- Back cover of a small cylindrical webcam, where the USB cable enters.
- Coordinates start at the barrel's middle: x ahead, y along the barrel, z up. The barrel is 24.4 mm across; the cover takes everything behind x = 0.
- In front: a camera board from x = 0 to −1.2, resting on two posts at y = ±14.5. This part must press it there. Four ribs of the front half, at y = ±12, reach back to x = −2 and line this part up; at the joint they end at z = ±10.65. Two 2 mm tapping screws, 8 mm long with 3.8 mm heads, enter from behind and end at x = 5.6.
- Cable: 3.3 mm thick, with a plug of 2.4 x 5 mm that has to pass through. A rubber bush on the cable then snaps in at y = z = 0. Its neck is 6.4 mm across and grips between x = −9.6 and −12.4. It takes any pull off the board.
- Caps on both ends: bored 19.7 mm, from y = ±19.5, each with a 4 mm snap window at the rear and its ledge 1.3 mm from the mouth.
- Support neck from below: a square 5.2 mm across corners, two of them on x = 0; it must not turn.
- 3,000 a year, opened for repair.

This cover is moulded in ABS, with a 1.5 mm wall, and draws straight off its core.

Two bosses, 6.6 mm across, run from the wall to x = −1.2 and press the board on its posts. The screws sit in 4.4 mm wells, sunk until 1.2 mm of floor is left. That way an 8 mm screw reaches the front half, and its head is out of sight.

A bush needs flat faces on both sides, and the barrel is round. So a boss 9.4 mm across gives it a flat seat at x = −9.6 and another at −12.4, just proud of the barrel. The hole between them is 6.4 mm; the plug measures 5.5 mm across its diagonal and passes. A small lead-in helps the bush in. The boss is widest within the wall, at x = −11, and narrows by 1° towards both seats. Inside the cover it stands up to 1.1 mm off the wall; with a single taper from end to end, its inner end would be 0.02 mm wider all round than its root and catch on the core.

The spigots at the ends carry one barb each, 0.55 mm high, with a sloping back for prising the caps off. The V-shaped notch underneath is a little tight on the neck's square, so closing the housing clamps it.

The part in FreeCAD (millimetres):

```python
"""Rear shell."""

import math
import FreeCAD as App
import Part
from FreeCAD import Vector

DRAFT, ROOT_R, LEAD_IN = 1, 0.6, 0.4
M2_HOLE = 2.2
STEM_KEY = 5.2
KEY_GRIP = 0.04
SHELL_R = 12.2
SHELL_WALL = 1.5
SHELL_HALF = 19.5
SPIGOT_R = 9.8
SPIGOT_L = 3
SHELL_SCREW_Y = 14.5
WELL_FLOOR = 1.2
SENSOR_BOARD = (34, 16, 1.2)
BUSH_HOLE = 6.4
BUSH_SEAT = 9.6
CAP_BARB, CAP_LEDGE, CAP_WINDOW = 0.55, 1.3, 4  # a barb on each half spigot snaps into a window of the cap
BARB_BACK, BARB_LAND = 0.45, 0.15  # the barb's back slopes, so that the cap can be prised off
SIDES = (-1, 1)


def about(size, middle=0):
    return middle - size / 2, middle + size / 2


def slope(height, angle=DRAFT):
    return abs(height) * math.tan(math.radians(angle))


def rod(d, start, end, taper=0):
    """A round bar from start to end; taper is what its radius loses on the way."""
    start = Vector(*start)
    way = Vector(*end) - start
    if taper:
        return Part.makeCone(d / 2, d / 2 - taper, way.Length, start, way)
    return Part.makeCylinder(d / 2, way.Length, start, way)


def outline(points):
    return Part.Face(Part.makePolygon(points + points[:1]))


def stem_key(z, across):
    r = across / 2
    return outline([Vector(r, 0, z), Vector(0, r, z), Vector(-r, 0, z), Vector(0, -r, z)])


def shell_half():
    """Half a barrel on +x, with a spigot at each end."""
    bore, end = SHELL_R - SHELL_WALL, SHELL_HALF + SPIGOT_L
    wall = [(SHELL_R, SHELL_HALF - 0.2), (SPIGOT_R, SHELL_HALF), (SPIGOT_R, end), (SPIGOT_R - 1.2, end + 0.1), (SPIGOT_R - 1.2, SHELL_HALF - 1.2), (bore, SHELL_HALF - 2)]
    section = outline([Vector(0, y, r) for r, y in wall] + [Vector(0, -y, r) for r, y in wall[::-1]])
    half = section.revolve(Vector(0, 0, 0), Vector(0, 1, 0), 180)
    roots = [e for e in half.Edges if isinstance(e.Curve, Part.Circle) and abs(e.Curve.Radius - bore) < 1e-4]
    half = half.makeFillet(ROOT_R, roots)

    ledge, tip = SHELL_HALF + CAP_LEDGE, SPIGOT_R + CAP_BARB
    crest = ledge + BARB_BACK
    barb = [(SPIGOT_R - 0.4, ledge), (SPIGOT_R, ledge), (tip, crest), (tip, crest + BARB_LAND), (SPIGOT_R, end), (SPIGOT_R - 0.4, end)]
    width = CAP_WINDOW - 1
    for side in SIDES:
        profile = outline([Vector(r, side * y, -width / 2) for r, y in barb])
        half = half.fuse(profile.extrude(Vector(0, 0, width)))
    half = half.removeSplitter()
    return half.cut(stem_key(0, STEM_KEY - KEY_GRIP).extrude(Vector(0, 0, -SHELL_R - 1)))


bore, board = SHELL_R - SHELL_WALL, SENSOR_BOARD[2]
shell = shell_half().mirror(Vector(0, 0, 0), Vector(1, 0, 0))
for y in about(2 * SHELL_SCREW_Y):
    shell = shell.fuse(rod(6.6, (-bore - 0.3, y, 0), (-board, y, 0), slope(bore))).removeSplitter()
    shell = shell.cut(rod(4.4, (-SHELL_R, y, 0), (-board - WELL_FLOOR, y, 0), slope(bore)))
    shell = shell.cut(rod(M2_HOLE, (-SHELL_R, y, 0), (0, y, 0)))
for end in (-BUSH_SEAT, -SHELL_R - 0.2):  # the bush's boss is widest within the wall, so that both its ends draw
    boss = rod(BUSH_HOLE + 3, (-bore - 0.3, 0, 0), (end, 0, 0), slope(end + bore + 0.3))
    shell = shell.fuse(boss).removeSplitter()
shell = shell.cut(rod(BUSH_HOLE, (0, 0, 0), (-SHELL_R - 0.2, 0, 0)))
shell = shell.cut(rod(BUSH_HOLE + 2 * LEAD_IN, (-SHELL_R - 0.2, 0, 0), (LEAD_IN - SHELL_R - 0.1, 0, 0), LEAD_IN + 0.1))

result = shell.removeSplitter()
Part.show(result)
```
